Two side plates form the upper arm of a desktop robot. This is the right one; it turns beside a fixed cheek.

Datum: shoulder axis (0, 0), u toward the elbow, v toward the arm's rear, in mm.

- Shoulder: a flanged bearing, 21 mm outside and 4 mm wide, flange 23 x 0.8 on the outer face.
- Elbow: an 8 mm shaft at (200, 0).
- M3 screws into cross ties at (45, 2.5) and (155, 2.5). M3 cover screws at (55, 53.5) and (145, 53.5).
- The cheek stands 4.5 mm outside the plate's inner face.
- Four M4 cap screws with 7 mm heads sit in the cheek, on a 35 mm circle round the shoulder: above, below, ahead and behind. Each must be reachable somewhere in the arm's swing from level to upright.
- Load: 210 N along the arm at the elbow, either way.
- Low weight matters. 400 a year.

The plate is milled from 3 mm 6061-T6 and anodised. With the bearing's 0.8 mm flange it takes 3.8 mm of the 4.5 mm beside the cheek. The tie screws never pass the cheek: the nearer one swings 45 mm from the shoulder, and ahead and above the cheek reaches less than 31 mm. They are countersunk only to keep the plate's outside flush.

The bearing's seat is 21.02 mm, for retaining compound, in a boss of 18 mm radius. An 8 mm hole at (0, 17.5) and a notch of 5 mm radius opposite it pass the cheek's screw heads. Swinging through 90 degrees, each uncovers two of the four. Both leave 3 mm of metal round the bearing.

The body is 60 mm wide. Two slots, 68 x 22 mm, take out 23 g and leave a 19 mm strip on either side. If the front strip alone took the load, less its countersink, 210 N / (12.3 x 3 mm) = 6 MPa before bending. Round the elbow hole the plate widens to a head of 31 mm radius.

The part in build123d (millimetres):

```python
"""Right upper plate."""

import math
from build123d import *

CLEAR = {3: 3.4, 4: 4.5}
SINK = {3: 6.72, 4: 8.96, 5: 11.2}  # heads of ISO 10642
BOND = 0.02  # play of a seat that takes retaining compound
LEAD = 0.3  # lead-in chamfer
UPPER_L = 200
FACE_PCD = 35
HUB_PCD = 23
HUB_NOSE_D = 15
HUB_BEARING = (15, 21, 4, 23, 0.8)  # F6702ZZ
PLATE_T = 3
HEAD_R, HEAD_OFFSET, SLOT_W, PLATE_W = 31, 10, 22, 60
UPPER_FRONT, UPPER_BOSS_R, UPPER_HEEL, UPPER_EAR = -2.5, 18, 12, 198
UPPER_SLOT_U, UPPER_SLOT_L = (63, 147), 68
ACCESS_AT, ACCESS_D, ACCESS_NOTCH_R = (0, FACE_PCD / 2), 8, 5  # as the arm swings, this hole and a notch opposite pass all four screws of a gearbox, head and all
UPPER_TIES, UPPER_COVER_TIES = ((45, 2.5), (155, 2.5)), ((55, 53.5), (145, 53.5))
UPPER_CLIPS = ((44, 43.5), (105, 43.5), (186, 43.5))
PIVOT_D = 8


def polar(r, angle, centre=(0, 0)):
    return (centre[0] + r * math.cos(math.radians(angle)), centre[1] + r * math.sin(math.radians(angle)))


def bolt_circle(d, start=0):
    return [polar(d / 2, start + 90 * k) for k in range(4)]


def tangents(a, ra, b, rb):
    """The corners of the trapezium between two circles' common tangents."""
    way = math.degrees(math.atan2(b[1] - a[1], b[0] - a[0]))
    spread = math.degrees(math.acos((ra - rb) / math.dist(a, b)))
    return [polar(ra, way - spread, a), polar(rb, way - spread, b), polar(rb, way + spread, b), polar(ra, way + spread, a)]


def round_off(sketch, *corners):
    """Fillets the corner of the open sketch that lies nearest each (x, y, radius)."""
    for x, y, r in corners:
        fillet(sketch.vertices().sort_by_distance((x, y, 0))[0], r)


def facing(points, z, up=True):
    """Places on a face at height z that looks up or down."""
    return [Location((*p, z), (0 if up else 180, 0, 0)) for p in points]


def through(points, d):
    with Locations(*points):
        Hole(d / 2)


def seat(places, d, depth=None):
    """A reamed or bored hole with its lead-in."""
    with Locations(*places):
        CounterSinkHole(d / 2, d / 2 + LEAD, depth, 90)


def countersunk(places, m, depth):
    with Locations(*places):
        CounterSinkHole(CLEAR[m] / 2, SINK[m] / 2, depth, 90)


HEEL = tangents((0, 0), UPPER_BOSS_R, (UPPER_HEEL, UPPER_FRONT + PLATE_W), 0)[3]


def upper_outline():
    rear, head = UPPER_FRONT + PLATE_W, (UPPER_L, HEAD_OFFSET)
    notch = ACCESS_D / 2 - ACCESS_AT[1] - ACCESS_NOTCH_R
    with BuildSketch() as outline:
        Polygon((0, UPPER_FRONT), (UPPER_EAR, UPPER_FRONT), (UPPER_EAR, rear), (UPPER_HEEL, rear), HEEL, align=None)
        Circle(UPPER_BOSS_R)
        with Locations(head):
            Circle(HEAD_R)
        round_off(outline, (UPPER_BOSS_R, UPPER_FRONT, 8), (UPPER_L - HEAD_R, UPPER_FRONT, 12), (UPPER_EAR, HEAD_OFFSET + HEAD_R, 4.5), (UPPER_EAR, rear, 4), (UPPER_HEEL, rear, 8))
        with Locations((0, notch)):
            Circle(ACCESS_NOTCH_R, mode=Mode.SUBTRACT)
        round_off(outline, (-ACCESS_NOTCH_R, notch, 2), (ACCESS_NOTCH_R, notch, 2))
        with Locations(*[(u, UPPER_FRONT + PLATE_W / 2) for u in UPPER_SLOT_U]):
            SlotOverall(UPPER_SLOT_L, SLOT_W, mode=Mode.SUBTRACT)
    return outline.sketch


left = False

outer = lambda points: facing(points, 0 if left else PLATE_T, up=not left)
with BuildPart() as plate:
    extrude(upper_outline(), amount=PLATE_T)
    countersunk(outer(UPPER_TIES), 3, PLATE_T)
    through(UPPER_COVER_TIES, CLEAR[3])
    through([ACCESS_AT], ACCESS_D)
    seat(outer([(UPPER_L, 0)]), PIVOT_D)
    if left:
        through([(0, 0)], HUB_NOSE_D)
        countersunk(outer(bolt_circle(HUB_PCD, 45)), 3, PLATE_T)
        through(UPPER_CLIPS, 3)
    else:
        seat(outer([(0, 0)]), HUB_BEARING[1] + BOND)

result = plate.part
```
